A hollow mast has a plastic front shell and a rear shell round a 40 mm square metal post. This part joins all three at one level. From the post's axis (mm), the front shell's inside lies 61 ahead in the middle and is 301 wide at its rear edge, 18 behind the axis; it curves between. An M5 screw comes forward out of the post's front face, on its centre line. The rear shell's inside is flat and lies 41 behind the axis, with M4 screws coming forward through it at 33 either side. The post must slide in from behind when the shell is fitted. Someone leaning on the shell pushes with up to 200 N. The rear shell comes off for service, so its threads are used again and again. Fifty a year, indoors.

The outline has to follow a curved shell closely, and only 50 are needed a year, so I print it. PETG is tough enough for knocks and bonds to the shell.

It is a 14 mm thick plate whose edge copies the shell's inside, less 0.15 mm for glue. A slot 41 mm wide, open to the rear, forks round the post with 0.5 mm on each side; its floor rests on the post's front face, so a push from the front goes straight into the metal.

Two prongs run back to the rear shell. Screws cut into plastic would wear out, so every screw gets a metal insert: a 6 mm hole for the M5 one and 5 mm holes for the M4 ones. With 14 mm of thickness at least 4 mm of plastic remain above and below them.

It prints lying flat, without supports. A window on each side saves material and time, and leaves a 15 mm rim along the seam.

CAD program (build123d, mm):

```python
"""Lower rib, where it sits in the robot.

The origin lies on the floor under the middle of the robot's base, the front faces -y and z points up.
The post's axis stands at x = 0, y = -230, and the rib's mid-plane lies at z = 540.
"""

import functools
import math
from build123d import *

WALL = 3
GLUE = 0.15  # bond line
WAIST_R = 306
WAIST_FLAT = 291
FLAT_RADIUS = 15
MAST_TOP, MAST_SEAM, MAST_EDGE, MAST_DRAFT = 1500, -212, 8, 4
MAST_ROWS = [(280, 156, -291, -186), (420, 157, -290, -186), (500, 156, -293, -186), (600, 148, -297, -186), (800, 128, -304, -186),
             (1000, 107, -308, -186), (1100, 97, -308, -186), (1200, 86, -304, -186), (1300, 75, -294, -186), (1400, 63, -275, -186),
             (1500, 51, -247, -186), (1540, 46, -234, -186)]
MAST_CORNER, MAST_CROWN = 22, 0.1
FOOT_FLARE = [(280, 1), (306, 1), (319, 0.96), (332, 0.78), (346, 0.53), (362, 0.31), (382, 0.14), (410, 0.03), (450, 0)]  # height, share of the base's outline
MAST_LEVELS = [280, 289, 298, 306, 313, 320, 327, 335, 344, 354, 366, 380, 396, 414, 435, 460, 490, 525, 565, 610, 660, 720,
               785, 855, 925, 995, 1065, 1135, 1200, 1260, 1315, 1365, 1410, 1455, 1500, 1540]
RIB_LEVELS, RIB_T, RIB_SCREW_X, RIB_RIM = (540, 900, 1262), 14, 33, 16
SPINE = 40
SPINE_Y = -230
SPINE_FRONT = SPINE_Y - SPINE / 2
INSERT_L = 8
DOWN = (Align.CENTER, Align.CENTER, Align.MAX)


def tan(degrees):
    return math.tan(math.radians(degrees))


def both(points):
    """Each point and its mirror image across the robot's middle."""
    return [(side * x, *rest) for x, *rest in points for side in (1, -1)]


def across(half):
    """A curve's points from right to left, out of those from the middle to the left."""
    return [(-x, *rest) for x, *rest in half[:0:-1]] + list(half)


def between(rows, at):
    """The row at a height, on a smooth curve through the rows that never overshoots them."""
    k = max(i for i, row in enumerate(rows[:-1]) if row[0] <= at)
    step = rows[k + 1][0] - rows[k][0]
    t, values = (at - rows[k][0]) / step, []
    for i in range(1, len(rows[0])):
        rates = [(b[i] - a[i]) / (b[0] - a[0]) for a, b in zip(rows, rows[1:])]
        slopes = [rates[0], *(2 * p * q / (p + q) if p * q > 0 else 0 for p, q in zip(rates, rates[1:])), rates[-1]]
        values.append((1 - t) ** 2 * ((1 + 2 * t) * rows[k][i] + t * step * slopes[k]) + t * t * ((3 - 2 * t) * rows[k + 1][i] + (t - 1) * step * slopes[k + 1]))
    return values


def spaced(wire, z, count=24):
    """Even points along half of a section."""
    return [wire.position_at(k / count) + Vector(0, 0, z) for k in range(count + 1)]


@functools.cache
def foot_outline():
    """Half of the base's outline, from the front to the mast's seam."""
    corner, end = math.sqrt(WAIST_R**2 - WAIST_FLAT**2), math.sqrt(WAIST_R**2 - MAST_SEAM**2)
    with BuildLine() as line:
        Line((0, -WAIST_FLAT), (corner, -WAIST_FLAT))
        RadiusArc((corner, -WAIST_FLAT), (end, MAST_SEAM), -WAIST_R)
        fillet(line.vertices().sort_by(Axis.X)[1], 10 * FLAT_RADIUS)
    return line.wire()


def flare(z):
    return between(FOOT_FLARE, min(z, FOOT_FLARE[-1][0]))[0]


@functools.cache
def front_section(z):
    """Half of the mast's front: a crowned face, a round corner and a drafted side, flaring into the base's outline at the foot."""
    half, front, _ = between(MAST_ROWS, z)
    depth = MAST_SEAM - front
    corner = (half - depth * tan(MAST_DRAFT), front + MAST_CROWN * half)
    with BuildLine() as line:
        TangentArc((0, front), corner, tangent=(1, 0))
        Line(corner, (half, MAST_SEAM))
        fillet(line.vertices().sort_by(Axis.X)[1], min(MAST_CORNER, 0.45 * depth))
    return [p + (q - p) * flare(z) for p, q in zip(spaced(line.wire(), z), spaced(foot_outline(), z))]


@functools.cache
def mast_body(section, inset=0):
    """The front or the back of the mast, lofted to a little past the seam; with an inset, the room inside it."""
    way, wires = 1 if section is front_section else -1, []
    for z in MAST_LEVELS:
        rows = [section(level) for level in (max(z - 2, MAST_LEVELS[0]), z, min(z + 2, MAST_LEVELS[-1]))]
        below, row, above = ([*r, *(r[-1] + (r[-1] - r[-2]) * k for k in range(1, 6))] for r in rows)
        along = [Vector(1, 0, 0), *(b - a for a, b in zip(row, row[2:])), row[-1] - row[-2]]
        points = [p - t.cross(b - a).normalized() * way * inset for p, t, a, b in zip(row, along, below, above)]
        points = across([(p.X, p.Y, z if z in (MAST_LEVELS[0], MAST_LEVELS[-1]) else p.Z) for p in points])
        wires.append(Wire([Edge.make_spline(points, parameters=list(range(len(points)))), Edge.make_line(points[-1], points[0])]))
    with BuildPart() as body:
        add(Solid.make_loft(wires))
        split(bisect_by=Plane((0, MAST_SEAM, MAST_TOP - inset), z_dir=(0, -way * tan(MAST_DRAFT), 1)), keep=Keep.BOTTOM)
        fillet(body.faces().sort_by(Axis.Z)[-1].edges().sort_by(SortBy.LENGTH)[-1], MAST_EDGE - inset)
    return body.part


def slab(low, high, y0=-400, y1=400):
    """A block between two heights and two stations along y, which the rib is cut from."""
    return Solid.make_box(800, y1 - y0, high - low, Plane((-400, y0, low)))


def aim(point, way):
    """The place of a screw whose head faces that way."""
    return Location(Plane(point, z_dir=way))


z = RIB_LEVELS[0]

half, front, back = between(MAST_ROWS, z)
with BuildPart() as rib:
    add(slab(z - RIB_T / 2, z + RIB_T / 2, y1=MAST_SEAM - 1))
    add(mast_body(front_section, WALL + GLUE), mode=Mode.INTERSECT)
    with BuildSketch(Plane.XY.offset(z)):
        with Locations((0, back - WALL)):
            RectangleRounded(2 * RIB_SCREW_X + RIB_RIM, SPINE, 3, align=(Align.CENTER, Align.MAX))
    extrude(amount=RIB_T / 2, both=True)
    with BuildSketch(Plane.XY.offset(z)):
        with Locations((0, SPINE_FRONT)):
            Rectangle(SPINE + 1, 2 * SPINE, align=(Align.CENTER, Align.MIN))
        inner, outer, near, far = SPINE / 2 + RIB_RIM, half - RIB_RIM - 2 * WALL, MAST_SEAM - RIB_RIM, front + 1.8 * RIB_RIM
        with Locations(*both([((inner + outer) / 2, (near + far) / 2)])):
            RectangleRounded(outer - inner, near - far, 8)
    extrude(amount=RIB_T, both=True, mode=Mode.SUBTRACT)
    with Locations(aim((0, SPINE_FRONT, z), (0, 1, 0))):
        Cylinder(3, INSERT_L + 4, align=DOWN, mode=Mode.SUBTRACT)
    with Locations(*[aim((x, back - WALL, z), (0, 1, 0)) for x in (RIB_SCREW_X, -RIB_SCREW_X)]):
        Cylinder(2.5, INSERT_L + 2, align=DOWN, mode=Mode.SUBTRACT)

result = rib.part
```
